A serving robot's arm is a 25 mm steel tube that hangs straight down and bends forward at the elbow, where the forearm runs 7 degrees below level. This part clothes the upper arm. Measured up from the elbow point, where the two axes cross, a shoulder cap's lower edge is at 235 mm in front and behind and curves up to 244.5 mm on the outer side, and a metal block begins at 262 mm; the top has to end between 244.5 and 262 mm. The cap's opening is 66 mm wide. At the elbow the part is cemented to a flat ABS plate that halves the angle between the two axes. A 3.5 mm cable runs beside the steel, 24 mm from its axis, and its plug must pass too. Two ABS rings, 10 mm thick, are cemented in the bore with their undersides at 69 and 234 mm; they centre the cover on the steel, and a notch in each passes the cable and its plug. The cover bears no load. The same piece fits both arms: 400 a year.

A straight round sleeve needs no tool of its own, so I saw it from extruded ABS tube, 65 mm outside with a 2.5 mm wall. That leaves 0.5 mm a side in the cap's opening. The 60 mm bore gives 17.5 mm between steel and cover, enough for cable and plug.

The top is cut square 252 mm above the elbow point. It tucks 17 mm into the cap in front and behind, 7.5 mm on the outer side, and stays 10 mm below the block.

The lower end is a mitre. Upper arm and forearm meet at 83 degrees from straight, so the cut leans half of that, 41.5 degrees, and passes through the elbow point. The whole rim then lies flat on the plate. ABS on ABS cements well, and since the cut is symmetrical from side to side, left and right are the same piece.

CAD program (build123d, mm):

```python
"""Upper arm cover. A tube with a mitre at the elbow, which is its origin."""

from build123d import *

ELBOW_Z = 781
SLEEVE_D = 65
SLEEVE_WALL = 2.5
SLEEVE_TOP = 1033
FOREARM_DROP = 7
MITRE = (90 - FOREARM_DROP) / 2

with BuildPart() as cover:
    with BuildSketch(Plane.XY.offset(SLEEVE_TOP - ELBOW_Z)):
        Circle(SLEEVE_D / 2)
        Circle(SLEEVE_D / 2 - SLEEVE_WALL, mode=Mode.SUBTRACT)
    extrude(amount=-(SLEEVE_TOP - ELBOW_Z + SLEEVE_D))
    split(bisect_by=Plane.XY.rotated((-MITRE, 0, 0)))

result = cover.part
```
